- Last-resort stop for the base swing of a 10 kg robot: it turns with the turret and strikes a fixed post at either end of travel.
- Datum: swing axis and the turret's flat underside.
- Seat: the underside between a reducer case of 113 mm radius and the turret's rim at 143 mm.
- The post stands 151 to 224 mm from the axis; its top is 4 mm below the underside.
- One rubber pad per side, 40 × 28 × 14 mm, on two M4 screws 16 mm apart. Pads are centred 175 mm out and 19 mm down, and their faces must lie 28 mm either side of the centreline.
- Blow on one pad: about 45 kN, up to 95 kN if nothing else gives.
- 500 a year; replaceable after a crash.

The blow lands outside the turret's rim, so the block is a curved foot under the rim with a finger reaching out from it. It is flame cut from C45 plate and milled to 38 mm high. The finger's flanks are cut with stock and milled too, as the flame leaves an edge too hard to tap M4 and too rough to seat the pads.

With 14 mm pads and faces 28 mm from the centreline, the finger is 28 mm wide. It ends at 196 mm, just past the pads. Where its 10 mm root fillets begin, a 45 kN blow has a 26 mm lever: 45,000 × 26 / (38 × 28²/6) = 236 MPa. At 95 kN this becomes about 500 MPa and the finger bends.

The foot runs from 115 to 141 mm radius over 76°, which spreads the fixings. Three reamed holes take hardened 10 mm dowels against the blow; five M8 screws only hold the block up.

The foot is weaker than the finger. The blow turns the block about the dowel at the finger's root, with a 51 mm lever, and the foot carries that moment round to the other two dowels. At the M8 hole beside the finger the lever is still about 40 mm. The hole lies 4 mm inside the foot's middle and leaves 4.5 mm of steel on its inner side and 12.5 mm on its outer, which gives a section modulus of 2,975 mm³ at the inner edge: 45,000 × 40 / 2,975 = about 600 MPa. Normalised C45 of this thickness yields at about 305 MPa, so the foot bends even at 45 kN. Replace the block after every crash into the post, not only the worst.

The part in OpenSCAD (millimetres):

```openscad
/* Turret stop. The swing axis is z, and the finger points to -x. z = 0 is the block's lower face; its top, z = 38, seats on the turret's underside. */

$fn = 96;

EPS = 0.5;
PITCH = 0.7;  // M4
CLEARANCE = 9;  // M8
DOWEL_FIT = 0.02;
HARD_DOWEL = [10, 30];  // ISO 8734, in the stop of axis 1

PAD_PITCH = 16;
STOP_1_DOWEL = 18;
STOP_1_H = 38;
STOP_1_W = 28;
STOP_1_END = 196;
STOP_1_PAD = [-175, 19];
STOP_1_FOOT = [115, 141, 118, 194];  // radii and angles of its foot
STOP_1_R = 124;
SCREW_ANGLES = [134, 152, 162, 172, 188];
DOWEL_ANGLES = [124, 143, 180];
PAD_SCREW = [4, 9];  // diameter, thread depth
FINGER_R = 1;
ROOT_R = 10;

function polar(r, angle) = [r * cos(angle), r * sin(angle)];

// A piece of a disc, from one angle to another.
module sector(r, start, end) {
    polygon([[0, 0], for (a = [start : 1 : end]) polar(r, a)]);
}

module finger() {
    translate([-STOP_1_END + FINGER_R, -STOP_1_W / 2 + FINGER_R])
        offset(r = FINGER_R)
            square([STOP_1_END - STOP_1_R - 2 * FINGER_R, STOP_1_W - 2 * FINGER_R]);
}

module plan() {
    difference() {
        // Round the inner corners where the finger meets the foot.
        offset(r = -ROOT_R) offset(delta = ROOT_R) {
            sector(STOP_1_FOOT[1], STOP_1_FOOT[2], STOP_1_FOOT[3]);
            finger();
        }
        circle(r = STOP_1_FOOT[0], $fn = 360);
    }
}

// A blind hole down from z = 0.
module bore(d, depth) {
    translate([0, 0, -depth])
        cylinder(d = d, h = depth + EPS);
}

module tapped(d, depth, pitch) {
    bore(d, depth);
    bore(d - pitch, depth + 2 * pitch);  // the tap drill runs on by two pitches
}

module screws() {
    for (a = SCREW_ANGLES)
        translate([each polar(STOP_1_R, a), -EPS])
            cylinder(d = CLEARANCE, h = STOP_1_H + 2 * EPS);
}

module dowels() {
    for (a = DOWEL_ANGLES)
        translate([each polar(STOP_1_R, a), STOP_1_H])
            bore(HARD_DOWEL[0] + DOWEL_FIT, HARD_DOWEL[1] + 1 - STOP_1_DOWEL);
}

module pads() {
    for (side = [-1, 1], i = [-1, 1])
        translate([STOP_1_PAD[0] + i * PAD_PITCH / 2, side * STOP_1_W / 2, STOP_1_PAD[1]])
            rotate([-90 * side, 0, 0])
                tapped(PAD_SCREW[0], PAD_SCREW[1], PITCH);
}

module turret_stop() {
    difference() {
        linear_extrude(height = STOP_1_H) plan();
        screws();
        dowels();
        pads();
    }
}

turret_stop();
```
